The last gear of a robot's wheel drive has to turn the steel axle that carries the wheel.

- Heights count from the end face of the lower axle bush. The upper bush begins at 5.5 mm.
- Between them the axle has a straight knurl, 6.0 mm over its crests, from 0.2 to 5.3 mm.
- The mating pinion is acetal: module 0.8, 12 teeth, profile shift +0.3, axis 22.4 mm away, teeth from 0.2 to 5.3 mm.
- Above 5.3 mm a larger wheel on the pinion's shaft sweeps to 7.5 mm from the axle's axis.
- The case leaves a radius of 19 mm.
- Torque reaches 0.75 N·m, before losses, when the motor stalls; speed is about 90 rpm.
- The case is closed and used indoors.
- Yearly need: 100,000.

At 22.4 mm and module 0.8, a 12-tooth pinion calls for 44 teeth. A shift of -0.3 matches the pinion's +0.3 and keeps the centre distance. The tip radius is 18.2 mm, inside the 19 mm limit.

Moulded PA6 is tough enough to be pressed on a knurl and runs well against acetal. The bore is 5.80 mm at one face and opens to 5.85 mm, so the 6.0 mm knurl bites along nearly the whole hub. At stall it carries 0.75 / 0.003 = 250 N round its surface. The crests sink in by 0.1 mm at most and 0.095 mm on average, so the 31 crests of a 0.6 mm knurl bear on 31 x 0.095 x 5.1 = 15 mm², at about 17 MPa, and PA6 that has taken up moisture yields at about 45 MPa. A bore of 5.94 mm, opening to 5.99 mm, would be too wide: with a bite of 0.025 mm on average, the crests would bear on only 4.0 mm², at 63 MPa.

The teeth are 4.5 mm wide and end 0.6 mm below the passing wheel. Only the hub, 11 mm across and 5.1 mm long, rises to 5.3 mm. It fills the space between the bushes with 0.4 mm of play and so locates the axle endways. A recess leaves a 2.2 mm web and a 2 mm rim under the teeth.

The part in CadQuery (millimetres):

```python
"""Axle gear. Its lower face is at z = 0, which is 0.2 mm above the end face of the lower bush. AXLE_Z alone counts from 2 mm below that end face."""

import math
import cadquery as cq

DRAFT = 0.6
LAND = 2.8
WHEEL_STAGES = [(0.5, 12, 44), (0.6, 12, 48), (0.8, 12, 44)]  # module, pinion, wheel: 53.8 to 1
SHIFT = 0.3
BACKLASH = 0.12
AXLE_GEAR_D = 6
AXLE_Z = (-15.5, -5, 2.2, 7.3, 12)


def polar(r, angle):
    return r * math.cos(math.radians(angle)), r * math.sin(math.radians(angle))


def teeth(module, count, shift, turn=0):
    """A 20 degree involute spur gear with a tooth at the angle turn."""
    pitch = module * count / 2
    base, tip, root = pitch * math.cos(math.radians(20)), pitch + module * (1 + shift), pitch - module * (1.25 - shift)
    involute = lambda r: math.tan(math.acos(min(base / r, 1))) - math.acos(min(base / r, 1))
    thick = module * (math.pi / 2 + 2 * shift * math.tan(math.radians(20))) - BACKLASH / 2
    half = lambda r: math.degrees(thick / 2 / pitch + involute(pitch) - involute(r))
    foot = max(base, root)
    middle = (foot + tip) / 2
    outline = cq.Workplane("XY")
    for k in range(count):
        mid = turn + 360 * k / count
        start = polar(root, mid - half(foot))
        outline = outline.lineTo(*start) if k else outline.moveTo(*start)
        if foot > root:
            outline = outline.lineTo(*polar(foot, mid - half(foot)))
        outline = (
            outline.threePointArc(polar(middle, mid - half(middle)), polar(tip, mid - half(tip)))
            .lineTo(*polar(tip, mid + half(tip)))
            .threePointArc(polar(middle, mid + half(middle)), polar(foot, mid + half(foot)))
        )
        if foot > root:
            outline = outline.lineTo(*polar(root, mid + half(foot)))
    return outline.close()


def wheel_teeth(stage):
    return teeth(stage[0], stage[2], -SHIFT, 180 + 180 / stage[2])


module, _, count = WHEEL_STAGES[2]
height = AXLE_Z[3] - AXLE_Z[2]
lean = math.tan(math.radians(DRAFT))
hub_r = (AXLE_GEAR_D + 5) / 2
bore_r = (AXLE_GEAR_D - 0.2) / 2  # the knurl's crests bite 0.1 mm deep

pocket = cq.Workplane("XY", origin=(0, 0, 2.2)).circle((module * count - 6.5) / 2).extrude(4.5 - 2.2)

hub = (
    cq.Workplane("XZ")
    .polyline([(0, 0), (hub_r, 0), (hub_r - height * lean, height), (0, height)])
    .close()
    .revolve(360, (0, 0), (0, 1))
)

# The bore has its size over a land at the floor and opens by the draft.
bore = (
    cq.Workplane("XZ")
    .polyline([(0, 0), (bore_r, 0), (bore_r, LAND), (bore_r + (height - LAND) * lean, height), (0, height)])
    .close()
    .revolve(360, (0, 0), (0, 1))
)

result = wheel_teeth(WHEEL_STAGES[2]).extrude(4.5).cut(pocket).union(hub).cut(bore)
```
